Two flexible blades on a robot vacuum's roller flick crumbs off hard floors. Distances are from the roller's axis.
- The roller's core is 18 mm across and 117 mm long. Each blade lies in a T-slot: 3.5 mm wide from 6 to 7.55 mm, with a mouth 1.8 mm wide. It slides in from the end, and the ends are then closed.
- The floor is 16.5 mm away. The blade should press on it lightly.
- The tunnel round the roller has a radius of 18.5 mm or more.
- At mid-length a fixed bar, 2 mm wide, crosses the roller's path. Its nearest face is 10.5 mm from the axis.
- 1,000 rpm for about an hour a day, on grit, tiles and rugs.
- Yearly need: 120,000.

The blade has to bend at every turn and survive grit, so it is TPE. Its section is constant, but the notch for the bar would need a second cut on an extruded strip; moulding gives it at once.

The foot is 3.2 mm wide and 1.4 mm high, with 0.15 mm of play on each side. It slides the full length by hand, yet can't pull through the 1.8 mm mouth. The blade is 116.7 mm long, so the closed ends don't squeeze it.

From the core's surface it stands 8 mm free and tapers from 1.5 mm to 1.0 mm. The bending is therefore spread more evenly along it, not gathered at the slot's edge. The tip is at 17 mm and presses 0.5 mm into the floor.

A notch 4 mm wide, down to 9.5 mm, passes the bar with 1 mm on each side and below. The mould parts in the blade's middle plane, with the gate on the back of the foot. Its stub is cut flush, since the slot leaves only 0.15 mm there.

The part in build123d (millimetres):

```python
"""Roller blade. A notch in the middle passes the guard's bar."""

from build123d import *

DRAFT = 0.6
ROLLER_Z = 16.5
CORE_D = 18
CORE_HALF = 58.5
SLOT_R = (6, 7.55)
SLOT_W = 3.5
SLOT_MOUTH = 1.8
STRIP_PLAY = 0.15
BLADE_R = ROLLER_Z + 0.5


def rect(x0, x1, y0, y1, r=0):
    with BuildSketch() as s:
        with Locations(((x0 + x1) / 2, (y0 + y1) / 2)):
            Rectangle(abs(x1 - x0), abs(y1 - y0))
        if r:
            fillet(s.vertices(), r)
    return s.sketch


def outline(*corners):
    """A polygon; a corner (x, y, r) is rounded."""
    points = [c[:2] for c in corners]
    if sum(a[0] * b[1] - a[1] * b[0] for a, b in zip(points, points[1:] + points[:1])) < 0:
        points.reverse()
    with BuildSketch() as s:
        Polygon(*points, align=None)
        for x, y, r in (c for c in corners if len(c) == 3):
            fillet(s.vertices().sort_by_distance((x, y, 0))[0], r)
    return s.sketch


def paired(sketch):
    """A half section and its mirror image about the blade's middle plane."""
    with BuildSketch() as s:
        add(sketch)
        mirror(about=Plane.YZ)
    return s.sketch


def prism(sketch, z0, z1, angle=DRAFT, on=Plane.XY):
    """The sketch at z0, extruded to z1 and narrowing by the draft angle."""
    way = 1 if z1 > z0 else -1
    solids = []
    for face in sketch.faces():
        with BuildPart() as p:
            extrude(on.offset(z0) * face, abs(z1 - z0), dir=on.z_dir * way)
            if angle:
                sides = [f for f in p.faces() if abs(f.normal_at().dot(on.z_dir)) < 0.5]
                draft(sides, Plane(on.offset(z0).origin, z_dir=on.z_dir * way), angle)
        solids += p.solids()
    return solids


def pad(sketch, z0, z1, angle=DRAFT, on=Plane.XY):
    add(prism(sketch, z0, z1, angle, on))


def pocket(sketch, z0, z1, angle=DRAFT, on=Plane.XY):
    add(prism(sketch, z0, z1, angle, on), mode=Mode.SUBTRACT)


SIDE, REAR = Plane.YZ, Plane.XZ  # sketches of (y, z) extruded along x, and of (x, z) extruded rearward
GUARD_BAR = 2


def strip_foot():
    """The blade's T-foot, across it and outward from the roller's axis."""
    return rect(STRIP_PLAY - SLOT_W / 2, SLOT_W / 2 - STRIP_PLAY, SLOT_R[0] + STRIP_PLAY, SLOT_R[1], 0.3)


half, root = CORE_HALF - STRIP_PLAY, SLOT_MOUTH / 2 - STRIP_PLAY
with BuildPart() as p:
    pad(strip_foot() + paired(outline((0, SLOT_R[1] - 0.5), (root, SLOT_R[1] - 0.5), (root, CORE_D / 2), (0.5, BLADE_R), (0, BLADE_R))), -half, half, 0, SIDE)
    pocket(rect(-GUARD_BAR, GUARD_BAR, CORE_D / 2 + 0.5, CORE_D + 2, 1), -2, 2, 0, REAR)

result = p.part
```
